The scrubber's left side guard, a thin steel skirt with bristles, stands clear of the chassis. Your part links the two, is welded to the guard and unbolts from the chassis.

Take the outer of two chassis bolts as datum. Both are M8, level and 24 mm apart, and run fore and aft through the front face of an upright steel leg. The leg reaches 18 mm below the bolts and 32 mm above, and ends 15 mm outboard of the datum. The guard's inner face is 64 mm outboard. It spans from 124 mm below to 16 mm above the bolts and runs from 92 mm forward of the leg's face, where its end slants inboard, to 96 mm rearward of it.

Rollers keep walls away, so the load is feet and trolleys: 80 N inward at any point. It gets splashed. 2,000 a year.

The guard hangs 49 mm beyond the end of the leg, and a flat plate on the leg's face can bridge that without a bend. I cut it from 3 mm S235 by laser and powder-coat it with the guard.

On the leg it is 28 mm high, with two 9 mm holes. Toward the guard it widens to 68 mm, so the weld is long and holds the guard upright.

The hardest case is 80 N at the guard's rear end, 97 mm behind the plate's middle: 7.8 N m about an upright axis. Beside the outer bolt's head the section is 28 x 3 mm, with 42 mm³, which gives 185 MPa. At the guard's lower edge the same push also bends the plate edgewise, by 80 N × 122 mm / 392 mm³ = 25 MPa. That makes 210 MPa against a yield of 235.

So there is little in reserve, and a knock of about 90 N there bends the tab. I accept that, because it comes off with two bolts and can be straightened.

The part in OpenSCAD (millimetres):

```openscad
// Guard tab. Carries the left guard on the chassis leg.
//
// Drawn in the machine's place: x runs outboard, y rearward, z up. The outer bolt is at x = 290, z = 176, and the leg's front face at y = 712.

$fn = 96;

SKIN = 3;
OUTRIGGER_Y = 712;
SIDE_GUARD_X = 354;
SIDE_GUARD_TOP = 192;

SIDE_GUARD_BOLTS = [[266, 176], [290, 176]];  // x, z
CLEARANCE = 9;  // M8, ISO 273

left = 250;
bend = 300;  // where the lower edge turns down
bottom = 160;
tip = 120;
top = SIDE_GUARD_TOP - 4;
corner_r = 4;
bend_r = 10;

// u, v = x, z
module outline() {
    offset(r = -bend_r) offset(delta = bend_r) {
        hull() {
            for (z = [bottom + corner_r, top - corner_r])
                translate([left + corner_r, z]) circle(r = corner_r);
            translate([bend, bottom]) square([SIDE_GUARD_X - bend, top - bottom]);
        }
        polygon([[bend, bottom], [SIDE_GUARD_X, tip], [SIDE_GUARD_X, top], [bend, top]]);
    }
}

module screw_holes() {
    for (p = SIDE_GUARD_BOLTS)
        translate(p) circle(d = CLEARANCE);
}

translate([0, OUTRIGGER_Y, 0])
    rotate([90, 0, 0])
        linear_extrude(height = SKIN)
            difference() {
                outline();
                screw_holes();
            }
```
